We need a piston rod that also houses a hydraulic damper. Datum is its foot face, heights upward.

- **Piston, below:** its stud has a 24.17 mm pilot, 9 mm high, then M22 x 1 up to 20 mm. An O-ring, 21 x 2 mm, lies in a groove of the pilot from 5 to 7.7 mm and must keep air of up to 10 bar out of the rod.
- **Bush:** 32 H8, 20 mm long, centred at 16.5 mm when raised. Stroke is 30 mm down. Rod seal and wiper are slid on from the foot.
- **Fork, above:** underside at 62.5 mm; a 27.2 mm bore 3 mm deep, then M27 x 1 up to 72 mm.
- **Damper:** 20 mm diameter, dropped in from above, foot at 29.5 mm. Its tang, a 13.9 mm hexagon 5 mm long, must not turn.

Both joints are tightened to 35 kN, with up to 130 N m, while the rod is held without marking its outside. A pallet pushes sideways at 132 mm, briefly with 3,000 N. The damper presses down with up to 6.9 kN. Dusty, oily air; 3,000 a year.

The outside runs in seals in dusty air, so I choose 420 stainless, from bar tempered to 600 MPa, turned, ground and polished.

Bending peaks at the bush: 3,000 × (131.9 − 16.5) = 346 N m. There the inside is the 22 mm thread, and the section sees about 140 MPa.

A 20.1 mm bore from the top takes the damper and leaves 5.9 mm walls. It ends on a web 6.5 mm thick. The damper's 6.9 kN shear that web over π × 20.1 × 6.5 = 410 mm², only 17 MPa. A broached hexagon of 14.1 mm through the web does two jobs: a 14 mm key holds the rod during tightening, and the damper's tang stands in it afterwards.

Each end has a pilot fit, a thread and a flat shoulder. The hexagon leaves the web open, so the piston's O-ring seals in the smooth 24.2 mm socket at the foot, which has a 1.4 mm lead-in for it. The seals enter from the foot, so the 2 mm lead-in at 20° is there. The upper edge is broken by only 0.1 mm, which keeps the fork's shoulder wide.

The part in build123d (millimetres):

```python
"""Piston rod. It enters wiper, bush and seal foot first, so the lead-in is there and the fork's shoulder keeps its full width."""

import math
from build123d import *

def tan(angle):
    return math.tan(math.radians(angle))


STROKE = 30
ROD_D = 32
EDGE = 0.5  # usual chamfer
LEAD, LEAD_ANGLE = 2, 20  # lead-in where a seal passes
HEAD_THREAD = (27, 1)
STUD_THREAD = (22, 1)
ROOT_R = 0.4  # at the foot of a loaded shoulder
STUD_RING = (21, 2)
GLAND_DEPTH = 1.6
BARREL_H = 91
FLANGE_H = 17.5
SPIGOT_H = 13
FLANGE_TOP = BARREL_H + FLANGE_H
BUFFER_T = 3
BUFFER_SEAT_H = 2
STUD_H = 20
PILOT_D = STUD_RING[0] + 2 * GLAND_DEPTH
PILOT_H = 9
PILOT_PLAY = 0.03
PISTON_TOP = BARREL_H - SPIGOT_H - (BUFFER_T - BUFFER_SEAT_H)
FORK_Z = FLANGE_TOP + STROKE + 1
COLLAR_H = 9.5
HEAD_PILOT_D = 27.2
HEAD_PILOT_H = 2.5
ROD_L, ROD_SHOULDER = FORK_Z + COLLAR_H - PISTON_TOP, FORK_Z - PISTON_TOP
ROD_BORE, ROD_SOCKET_H, ROD_THREAD_H, SOCKET_LEAD, SHOULDER_EDGE = 20.1, PILOT_H + 0.5, STUD_H + 1, 1.4, 0.1
KEY_AF, KEY_BORE, KEY_Z, KEY_H, KEY_LEAD = 14.1, 14.2, STUD_H + 3, 6.5, 1.1  # a web with a hexagon: a 14 mm key holds the rod by it, and later the damper stands in it
PIN_PLAY = 0.03


def half_section(*points):
    """The (radius, z) outline of a turned piece."""
    with BuildSketch(Plane.XZ) as outline:
        with BuildLine():
            Polyline(*points, close=True)
        make_face()
    return outline.sketch


def rims(builder, radius, z):
    """The round edges of a turned piece at that radius and height."""
    return [e for e in builder.edges().filter_by(GeomType.CIRCLE) if abs(e.radius - radius) < 0.01 and abs(e.center().Z - z) < 0.01]


r, head, pilot, bore = ROD_D / 2 - PIN_PLAY, HEAD_THREAD[0] / 2, (HEAD_PILOT_D - PILOT_PLAY) / 2, ROD_BORE / 2
socket, stud, core = PILOT_D / 2, STUD_THREAD[0] / 2, (STUD_THREAD[0] - STUD_THREAD[1]) / 2
key, floor, run_out = KEY_BORE / 2, KEY_Z + KEY_H, ROD_SHOULDER + HEAD_PILOT_H
with BuildPart() as rod:
    revolve(half_section((socket + SOCKET_LEAD * tan(LEAD_ANGLE), 0), (r - LEAD * tan(LEAD_ANGLE), 0), (r, LEAD), (r, ROD_SHOULDER - SHOULDER_EDGE), (r - SHOULDER_EDGE, ROD_SHOULDER),
                         (pilot, ROD_SHOULDER), (pilot, run_out), (head, run_out + 0.2), (head, ROD_L - EDGE), (head - EDGE, ROD_L), (bore + EDGE, ROD_L), (bore, ROD_L - EDGE),
                         (bore, floor), (key + KEY_LEAD, floor), (key, floor - KEY_LEAD), (key, KEY_Z), (core, KEY_Z),
                         (core, ROD_THREAD_H), (stud, ROD_THREAD_H), (stud, ROD_SOCKET_H), (socket, ROD_SOCKET_H), (socket, SOCKET_LEAD)), Axis.Z)
    fillet(rims(rod, pilot, ROD_SHOULDER), ROOT_R)
    with BuildSketch(Plane.XY.offset(KEY_Z)):
        RegularPolygon(KEY_AF / 2, 6, major_radius=False)
    extrude(amount=KEY_H, mode=Mode.SUBTRACT)

result = rod.part
```
